This is the body of a 4U storage server that hangs on slide rails and weighs 80 kg full. Measure x from the middle, y back from the machine's front face, z up from its underside.

- Rails: six studs a side with 4 mm shanks, z 42, y 77.5, 172, 455, 668, 825 and 905. Nothing else may stand out beside the rails.
- Two lift-off covers: skirts' inner faces at x ±218. Tabs 10 wide and 1 thick, undersides at z 167, reach inward to x ±215.4 at y 62, 252, 483 (cover leaves forward) and 654, 869 (rearward), rising at 34°. Hold them down and earth the skirts.
- Cover buttons, 18.1 across, at y 576.5 and 612.5, z 154; their teeth pass out at z 170.
- Hand pockets 121 long, 18 high, 25 deep in the lower edges at y 731.5.
- Boards, inner walls and bays attach by the shared hole list.
- 2,000 a year.

One sheet of 1.2 mm galvanised steel, punched flat and folded twice, makes floor and walls without a joint. At 2,000 a year a turret punch and press brake do it without a press tool.

The walls stand 435.6 mm apart outside, 0.2 mm inside each skirt. Twelve cut-out fingers a side carry bumps 0.45 mm high, which press on the skirts by 0.25 mm and earth them. Their tops are round, so that the skirts can ride over them. A wall folded 0.2 mm too far in, which is usual on a press brake, still leaves them pressing by 0.05 mm; bumps 0.24 mm high would then stand 0.16 mm clear. The fingers measure 30 mm from root to bump. A wall folded 0.2 mm too far out springs them by the full 0.45 mm, at 3 × 210,000 × 1.2 × 0.45 / (2 × 30²) = 189 MPa, below the 250 MPa or so at which this steel yields; fingers of 6.6 mm would stay bent. Fingers so long don't fit at a spacing of 28 mm, which would allow twenty a side; twelve do, spread between the cover slots.

Each cover slot is L-shaped. Its closed end is 1.8 mm high for the 1 mm tab, under a nose sloped at 34° that overlaps the tab by 5.8 mm. Beside the nose the slot is open at the top over a length of 15 mm, so the cover slides, then lifts.

If only four studs share the weight evenly, each takes 196 N, and the wall sees 196 / (4 × 1.2) = 41 MPa. Most rivets and screws sit in countersinks, which keeps the rail faces clear. Floor and walls are cut away at the hand pockets.

The model, in FreeCAD:

```python
"""Tub."""

import math

import FreeCAD as App
import Part
from FreeCAD import Vector

T, R = 1, 1  # the covers' thickness (the tub's is TUB_T), inside bend radius
B = T + R  # from a cover's outside corner to the start of its bend
RIVET_HOLE, SINK_D, SINK_ANGLE = 3.3, 5.4, 120
STANDOFF_D = 4.2
LEFT, RIGHT = -1, 1
HEIGHT, WIDTH, DEPTH = 176, 438, 985
TUB_T, SKIRT_GAP = 1.2, 0.2
XO = WIDTH / 2 - T - SKIRT_GAP  # outside of a wall
XI = XO - TUB_T  # inside of a wall
TUB_FRONT, TUB_END, WALL_TOP = 10, DEPTH - 1.5, HEIGHT - B
VENT, VENT_PITCH, FINE_VENT, FINE_PITCH = (3.5, 3.5), (4.75, 4.75), (2.1, 2.1), (3.35, 3.35)
VENTS = {LEFT: [(285, 109.5, 6, 21), (463, 85.75, 4, 11), (467.75, 114.25, 2, 1), (463, 150, 4, 4), (946, 109.5, 6, 21)],  # middle, columns, rows
         RIGHT: [(285, 109.5, 6, 21), (451, 88, 8, 12), (451, 150, 8, 4)]}
FINE_VENTS = {LEFT: [(283, 18, 10, 3), (465, 18, 7, 3)], RIGHT: [(285, 18, 9, 3), (452, 18, 10, 3)]}
TIE_SLOTS = [(603, 44), (644, 44), (655, 59.5), (684, 44), (808, 44), (860, 59.5), (931, 44)]
LOW_SLOTS = [(29, 10), (151, 10), (503, 10)]
STUD_Z = 42
STUD_YS = (77.5, 172, 455, 668, 825, 905)
STUD_SHANK = 4
SPARE_HOLES = {(69, STUD_Z): 5, (163, STUD_Z): 5, (562.5, 139): 4, (594.5, 139): 4}
DIMPLE_AT, DIMPLE_D, DIMPLE_H = (594.5, 89.5), 14, 2.5
FINGER_YS, FINGER_Z = [113, 163, 213, 301, 350, 399, 448, 542, 720, 778, 836, 939], 168
FINGER_L = 30  # from an earthing finger's root to its bump; shorter ones would yield
BUMP_D, BUMP_H, BUMP_AT = 3, SKIRT_GAP + 0.25, 1.6  # the bump on each earthing finger presses on the cover, even if the wall is folded 0.2 too far in
BUMP_R = (BUMP_D**2 / 4 + BUMP_H**2) / (2 * BUMP_H)  # of the bump's round top
POCKET_Y, POCKET_L, POCKET_H, POCKET_DEEP = 731.5, 121, 18, 25
POCKET_SCREWS = [(-68, 10.5), (-35, 25), (35, 25), (68, 10.5)]
COVER_SLOPE = 34
TAB_W = 10
TAB_Z = 167
FRONT_TABS, REAR_TABS = (62, 252, 483), (654, 869)
CATCH_Y = 594.5
CATCH_OFF = 18
CATCH_RIVET_ZS = (110.5, 119)
PUSH_Z = 154
PUSH_D = 14.5
PUSH_H = 1.8
TOOTH_ROOM = 9.6
TOOTH_Z = 170.4
BRIDGE_SCREW = (CATCH_Y, 168.5)
DUCT_Z = 128
DUCT_W = 21.5
DUCT_END = 663.5
DUCT_RIVET_YS = (154, 363, 527)
DUCT_TAB_YS, DUCT_TAB_L = [96.5 + 118.5 * k for k in range(4)], 14
DUCT_HOLE_AT, DUCT_HOLE = (DUCT_END - 14, DUCT_Z), 12
FORE, AFT = -1, 1  # the ends of a bay, as signs of y
BAY_PITCH = 28.5
ROW_PITCH = 121
FIELD_FRONT = 28
MID_GAP = 28
ROW_YS = [FIELD_FRONT + (k + 0.5) * ROW_PITCH + MID_GAP * (k > 1) for k in range(4)]
CAGE_SCREW, CAGE_SCREW_ZS = 7, {LEFT: (35, 158), RIGHT: (21, 144)}
END_RIVETS, END_SCREWS = [(9, 35), (9, 158)], [(9, 35), (16, 58), (9, 94), (9, 158)]  # from the end wall's back, and height
PLANE_XS = (-5 * BAY_PITCH, 0, 5 * BAY_PITCH)
CARD_Y = 289.5
CARD_FEET = [(-62, CARD_Y - 4), (62, CARD_Y - 4)]
PLANE_HOLES = [(x, y) for x in (-52.3, 33.2) for y in (*[row - 12 for row in ROW_YS], 562)] + CARD_FEET
TIE_X = BAY_PITCH / 2
TIE_OFF = 6
TIES = [(TIE_X, ROW_YS[k] + s * (ROW_PITCH / 2 - TIE_OFF)) for k, s in ((0, AFT), (1, AFT), (3, FORE), (3, AFT))]
FAN_WALL_Y = 633
FAN_WALL_RIVETS = [(626, 53), (626, 123), (626, 138.5)]
TRAY_SCREWS = [(745, 53), (945, 53)]
SHROUD_RIVETS = [(697.5, 130.5), (709.5, 130.5)]
REAR_Y = 969
REAR_RIVETS = [(976, 18), (976, 77), (976, 162)]
PSU_XS = (52, 152)
PSU_W = 73.5
PSU_H = 40
SSD_XS = (-156, -52)
SSD_TRAY_W = 75.5
SSD_TRAY_H = 12.8
SUPPLY_BAY, SYSTEM_BAY = (PSU_W + 0.5, PSU_H + 0.5, 805), (SSD_TRAY_W + 0.5, SSD_TRAY_H + 0.4, 845)  # inside width and height, front
KEY_Y = 955
KEY_D = 6
POWER_HOLES = [(-180, 735), (-151.5, 702), (0, 700), (151.5, 702), (180, 735), (-180, 810), (-104, 820), (-12, 775), (102, 755), (180, 762)]


def countersink(body, spots, way, hole=RIVET_HOLE, d=SINK_D, angle=SINK_ANGLE, depth=2):
    sink_h = d / 2 / math.tan(math.radians(angle / 2))
    holes = [Part.makeCylinder(hole / 2, depth, spot, way) for spot in spots]
    sinks = [Part.makeCone(d / 2, 0, sink_h, spot, way) for spot in spots]
    return body.cut(holes).cut(sinks)


def emboss(body, point, way, d, h, t):
    cone = Part.makeCone(d / 2 + h, d / 2, h, point, way)
    return body.fuse(cone).cut(cone.translated(way * -t))


def bend_strip(side, y0, y1, t, r):
    """A square bend between the floor and a wall."""
    x, b, q = XO - t - r, t + r, math.sqrt(0.5)
    outer = [Vector(side * x, y0, 0), Vector(side * (x + q * b), y0, b - q * b), Vector(side * XO, y0, b)]
    inner = [Vector(side * (XO - t), y0, b), Vector(side * (x + q * r), y0, b - q * r), Vector(side * x, y0, t)]
    wire = Part.Wire([
        Part.Arc(*outer).toShape(),
        Part.LineSegment(outer[2], inner[0]).toShape(),
        Part.Arc(*inner).toShape(),
        Part.LineSegment(inner[2], outer[0]).toShape(),
    ])
    return Part.Face(wire).extrude(Vector(0, y1 - y0, 0))


def finger_slot(y, z):
    """The U-shaped cut round an earthing finger."""
    root = BUMP_AT - FINGER_L
    corners = [(root, 3.3), (5, 3.3), (5, -3.3), (root, -3.3), (root, -2), (3.7, -2), (3.7, 2), (root, 2)]
    return [(y + u, z + v) for u, v in corners]


def bay_rivets(bay):
    width, _, front = bay
    return [(s * (width / 2 + 6.5), y) for s in (-1, 1) for y in (front + 12, REAR_Y - 20)]


SIDES = (LEFT, RIGHT)
ROW_FACES = [(y - ROW_PITCH / 2, y + ROW_PITCH / 2) for y in ROW_YS]
CAGE_SCREW_YS = [ROW_FACES[0][1] - CAGE_SCREW, ROW_FACES[1][1] - CAGE_SCREW, ROW_FACES[2][0] + CAGE_SCREW, ROW_FACES[3][0] + CAGE_SCREW]
EAR_RIVETS = [(FIELD_FRONT - y, z) for y, z in END_RIVETS]
CATCH_RIVETS = [(CATCH_Y + s * CATCH_OFF, z) for s in (-1, 1) for z in CATCH_RIVET_ZS]
FRONT_FLOOR_RIVETS, FAN_FLOOR_RIVETS = [(x, 17) for x in (-150, 0, 150)], [(x, FAN_WALL_Y - 7.5) for x in (-170, -65, 65, 170)]
BAY_RIVETS = [(x + dx, y) for xs, bay in ((PSU_XS, SUPPLY_BAY), (SSD_XS, SYSTEM_BAY)) for x in xs for dx, y in bay_rivets(bay)]
BAY_MOUTHS = [x + s * bay[0] / 2 for xs, bay in ((SSD_XS, SYSTEM_BAY), (PSU_XS, SUPPLY_BAY)) for x in xs for s in SIDES]
REAR_FEET = list(zip(BAY_MOUTHS[1::2], BAY_MOUTHS[2::2]))  # the rear panel's flanges on the floor, between the bays
REAR_FLOOR_RIVETS = [(sum(foot) / 2, REAR_RIVETS[0][0]) for foot in REAR_FEET]
FLOOR_RIVETS = FRONT_FLOOR_RIVETS + FAN_FLOOR_RIVETS + BAY_RIVETS + REAR_FLOOR_RIVETS
FLOOR_STANDOFFS = [(x + dx, y) for x in PLANE_XS for dx, y in PLANE_HOLES] + POWER_HOLES
FLOOR_TIES = [(x + dx, y) for x in PLANE_XS for dx, y in [(TIE_X, FIELD_FRONT + TIE_OFF), *TIES]]
WALL_RIVETS = FAN_WALL_RIVETS + REAR_RIVETS + SHROUD_RIVETS + EAR_RIVETS + CATCH_RIVETS
WALL_SCREWS = {s: [(POCKET_Y + y, z) for y, z in POCKET_SCREWS] + TRAY_SCREWS + [BRIDGE_SCREW]
               + [(y, z) for y in CAGE_SCREW_YS for z in CAGE_SCREW_ZS[s]] + [(ROW_FACES[3][1] + y, z) for y, z in END_SCREWS]
               for s in SIDES}
DUCT_TABS = [(y, DUCT_Z + s * (DUCT_W - T) / 2) for y in DUCT_TAB_YS for s in (-1, 1)]
HOOK_SLOTS = [(y, way) for tabs, way in ((FRONT_TABS, -1), (REAR_TABS, 1)) for y in tabs]


def hook_slot():
    """An L-shaped slot whose nose hooks over a cover's tab: (from the tab's middle the way the cover leaves, height)."""
    run, half, low, high = 1 / math.tan(math.radians(COVER_SLOPE)), TAB_W / 2 + 0.4, TAB_Z - 0.5, TAB_Z + T + 0.3
    nose, end = run * (WALL_TOP - 1.5 - high) - half, half + run * (WALL_TOP - TAB_Z)
    return [(-half, low), (end, low), (end, WALL_TOP), (nose, WALL_TOP), (nose, WALL_TOP - 1.5), (-half, high)]


bend = TUB_T + R


def side_wall(s):
    """A side wall above its bend, with all its holes."""
    x0 = min(s * XO, s * XI)

    def boxes(spots, length, height):
        return [Part.makeBox(TUB_T, length, height, Vector(x0, y - length / 2, z - height / 2)) for y, z in spots]

    def rounds(spots, d):
        return [Part.makeCylinder(d / 2, TUB_T, Vector(x0, y, z), Vector(1, 0, 0)) for y, z in spots]

    def prism(corners):
        points = [Vector(x0, y, z) for y, z in corners]
        return Part.Face(Part.makePolygon(points + points[:1])).extrude(Vector(TUB_T, 0, 0))

    wall = Part.makeBox(TUB_T, TUB_END - TUB_FRONT, WALL_TOP - bend, Vector(x0, TUB_FRONT, bend))
    cuts = boxes([(POCKET_Y, 0)], POCKET_L, 2 * POCKET_H)
    cuts += [prism([(y + way * u, z) for u, z in hook_slot()]) for y, way in HOOK_SLOTS]
    cuts += [prism(finger_slot(y, FINGER_Z)) for y in FINGER_YS]

    catch_ys = (CATCH_Y - CATCH_OFF, CATCH_Y + CATCH_OFF)
    cuts += rounds([(y, PUSH_Z) for y in catch_ys], PUSH_D + 2 * (PUSH_H + 0.45))
    cuts += boxes([(y, TOOTH_Z - 0.5) for y in catch_ys], TOOTH_ROOM + 1, 2.8)
    cuts += boxes(TIE_SLOTS + LOW_SLOTS * (s == LEFT), 11.5, 2.5)
    cuts += rounds([(y, STUD_Z) for y in STUD_YS], STUD_SHANK + 0.1)
    if s == LEFT:
        for spot, d in {**SPARE_HOLES, DUCT_HOLE_AT: DUCT_HOLE, **{(y, DUCT_Z): RIVET_HOLE for y in DUCT_RIVET_YS}}.items():
            cuts += rounds([spot], d)
        cuts += boxes(DUCT_TABS, DUCT_TAB_L + 2, 2)
    wall = wall.cut(cuts)

    wall = emboss(wall, Vector(s * XI, *DIMPLE_AT), Vector(-s, 0, 0), DIMPLE_D, DIMPLE_H, TUB_T)
    wall = wall.cut(Part.makeCylinder(RIVET_HOLE / 2, 8, Vector(s * XI - 4, *DIMPLE_AT), Vector(1, 0, 0)))

    bump_x, bump_angle = s * (XO + BUMP_H - BUMP_R), math.degrees(math.asin(1 - BUMP_H / BUMP_R))
    bumps = [
        Part.makeSphere(BUMP_R, Vector(bump_x, y + BUMP_AT, FINGER_Z), Vector(s, 0, 0), bump_angle, 90, 360)
        for y in FINGER_YS
    ]
    wall = wall.multiFuse(bumps).cut([bump.translated(Vector(-s * TUB_T, 0, 0)) for bump in bumps])

    wall = countersink(wall, [Vector(s * XO, y, z) for y, z in WALL_RIVETS + WALL_SCREWS[s]], Vector(-s, 0, 0))

    grilles = []
    for fields, size, pitch in ((VENTS, VENT, VENT_PITCH), (FINE_VENTS, FINE_VENT, FINE_PITCH)):
        for y, z, columns, rows in fields[s]:
            spots = [(y + (i - (columns - 1) / 2) * pitch[0], z + (j - (rows - 1) / 2) * pitch[1])
                     for i in range(columns) for j in range(rows)]
            grilles += boxes(spots, *size)
    return wall.cut(grilles)


tub = Part.makeBox(2 * (XO - bend), TUB_END - TUB_FRONT, TUB_T, Vector(bend - XO, TUB_FRONT, 0))
pockets = [
    Part.makeBox(2 * POCKET_DEEP, POCKET_L, TUB_T, Vector(x - POCKET_DEEP, POCKET_Y - POCKET_L / 2, 0))
    for x in (-XI, XI)
]
holes = [Part.makeCylinder(STANDOFF_D / 2, TUB_T, Vector(x, y, 0)) for x, y in FLOOR_STANDOFFS + FLOOR_TIES]
tub = tub.cut(pockets + holes)
for x in SSD_XS:
    tub = emboss(tub, Vector(x, KEY_Y, TUB_T), Vector(0, 0, 1), KEY_D, DIMPLE_H, TUB_T)
tub = countersink(tub, [Vector(x, y, 0) for x, y in FLOOR_RIVETS], Vector(0, 0, 1))

sides = []
for s in SIDES:
    for y0, y1 in ((TUB_FRONT, POCKET_Y - POCKET_L / 2), (POCKET_Y + POCKET_L / 2, TUB_END)):
        sides.append(bend_strip(s, y0, y1, TUB_T, R))
for s in SIDES:
    sides.append(side_wall(s))

result = tub.multiFuse(sides).removeSplitter()
Part.show(result)
```
